We need the turning top of an indexing table, to which customers bolt their dial. It repeats within 0.1 mm on a 160 mm circle and bears 15 kN centred or 200 Nm of tilt.

Heights are from its underside, angles from one fixing screw:
- Dial, on the 160 circle: six M6 threads at 30, 90, 150 degrees and so on; two 6 H7 dowel holes at 60 and 240.
- Index ring below: spigot 49.97 mm, 4.5 high. M5 threads at radius 31.5, at 0, 120 and 240 degrees. A 5 mm dowel stands 7 mm up at 90.
- Bronze thrust ring: 86 to 109.7 mm diameter. Grease rises through one of its eight 4 mm pockets, on a 98 mm circle.
- Felt wiper: rubs from 114 to 120 mm.
- In the middle: a fixed nut, 42 mm across, and a 35 mm column.

Stay within 190 mm across, for access to a throttle, and 24.5 mm high. Dust and swarf about. 300 a year.

The dial circle sets the size. At 180 mm across, 7 mm of steel stays outside the 6 mm dowel holes.

I make it 14.5 mm thick. Under 200 Nm of tilt it bends over the thrust ring's edge, along a chord of 143 mm, less two holes: 200,000 / (131 x 14.5² / 6) = 44 N/mm², low for C45. The thickness also sinks the M5 heads 0.7 mm below the face in 5.7 mm counterbores, so the dial lies flat, with 8.8 mm left under them.

It is turned, milled, drilled, tapped and reamed, then ground on both faces, since one runs on bronze and the other carries the dial. Blackening protects it.

The 50 mm opening fits the spigot closely and clears the nut by 4 mm all round. The spigot centres the plate, so one dowel is enough for the angle; its hole is 0.02 mm loose.

A groove 3 mm wide and 0.5 deep on the 98 mm circle spreads grease from pocket to pocket. A short branch lets spent grease out inward. About 2,700 mm² still bears, at 5.6 N/mm².

The part in OpenSCAD (millimetres):

```openscad
// Plate, drawn at its height in the table: the underside lies at z = 50.5, and one fixing screw on +x.

$fn = 96;
ROUND_FN = 360;  // for the large rounds
eps = 0.01;

POINT = tan(31);  // slope of a drill's point

HOLE_EDGE = 0.3;
THRUST_BORE = 86;
GREASE_R = 49;
GREASE_GROOVE = [3, 0.5];  // width, depth
PLATE_D = 180;
PLATE_Z = 50.5;
PLATE_TOP = 65;
OPENING = 50;
PLATE_EDGE = 0.5;
OPENING_EDGE = 0.3;  // at the top
RIM_R = 80;
FIXING_R = 31.5;
RIM_TAPS = [30:60:330];  // M6
RIM_DOWELS = [60, 240];  // 6 H7
RIM_D = 6;
RIM_SINK = 6.6;
PLATE_SCREWS = [0, 120, 240];
PLATE_HEAD = [10, 5.7];  // diameter, depth
PLATE_SCREW_D = 5.5;
DOWEL_AT = [0, FIXING_R];
DOWEL_D = 5;
DOWEL_DEEP = 7;
DOWEL_SLIP = DOWEL_D + 0.02;
DOWEL_DRILL = DOWEL_D - 0.2;

thick = PLATE_TOP - PLATE_Z;

// Revolves a hole's section (d, depth), which ends on the axis.
module hole(section) {
    rotate_extrude()
        polygon([[0, -eps], for (p = section) [p[0] / 2, p[1]]]);
}

// Places a hole at each angle on radius r, down from the top face.
module from_top(r, angles) {
    for (a = angles)
        translate([r * cos(a), r * sin(a), PLATE_TOP])
            mirror([0, 0, 1])
                children();
}

module blank() {
    rotate_extrude($fn = ROUND_FN)
        polygon([
            [OPENING / 2 + PLATE_EDGE, PLATE_Z],
            [PLATE_D / 2 - PLATE_EDGE, PLATE_Z],
            [PLATE_D / 2, PLATE_Z + PLATE_EDGE],
            [PLATE_D / 2, PLATE_TOP - PLATE_EDGE],
            [PLATE_D / 2 - PLATE_EDGE, PLATE_TOP],
            [OPENING / 2 + OPENING_EDGE, PLATE_TOP],
            [OPENING / 2, PLATE_TOP - OPENING_EDGE],
            [OPENING / 2, PLATE_Z + PLATE_EDGE]
        ]);
}

module rim_hole() {
    hole([
        [RIM_SINK, -eps],
        [RIM_SINK, 0],
        [RIM_D, (RIM_SINK - RIM_D) / 2],
        [RIM_D, thick + eps],
        [0, thick + eps]
    ]);
}

module screw_hole() {
    hole([
        [PLATE_HEAD[0] + 2 * HOLE_EDGE, -eps],
        [PLATE_HEAD[0] + 2 * HOLE_EDGE, 0],
        [PLATE_HEAD[0], HOLE_EDGE],
        PLATE_HEAD,
        [PLATE_SCREW_D, PLATE_HEAD[1]],
        [PLATE_SCREW_D, thick + eps],
        [0, thick + eps]
    ]);
}

module dowel_hole() {
    hole([
        [DOWEL_SLIP, -eps],
        [DOWEL_SLIP, DOWEL_DEEP + 1],
        [DOWEL_DRILL, DOWEL_DEEP + 1],
        [DOWEL_DRILL, DOWEL_DEEP + 2],
        [0, DOWEL_DEEP + 2 + DOWEL_DRILL / 2 * POINT]
    ]);
}

module grease_groove() {
    width = GREASE_GROOVE[0];
    linear_extrude(GREASE_GROOVE[1] + eps) {
        difference() {
            circle(GREASE_R + width / 2, $fn = ROUND_FN);
            circle(GREASE_R - width / 2, $fn = ROUND_FN);
        }
        // spent grease leaves inward
        hull() {
            translate([THRUST_BORE / 2, 0])
                circle(d = width);
            translate([THRUST_BORE / 2, -width / 2])
                square([GREASE_R - THRUST_BORE / 2, width]);
        }
    }
}

difference() {
    blank();
    from_top(RIM_R, RIM_TAPS) rim_hole();
    from_top(RIM_R, RIM_DOWELS) rim_hole();
    from_top(FIXING_R, PLATE_SCREWS) screw_hole();
    translate([DOWEL_AT[0], DOWEL_AT[1], PLATE_Z]) dowel_hole();
    translate([0, 0, PLATE_Z - eps]) grease_groove();
}
```
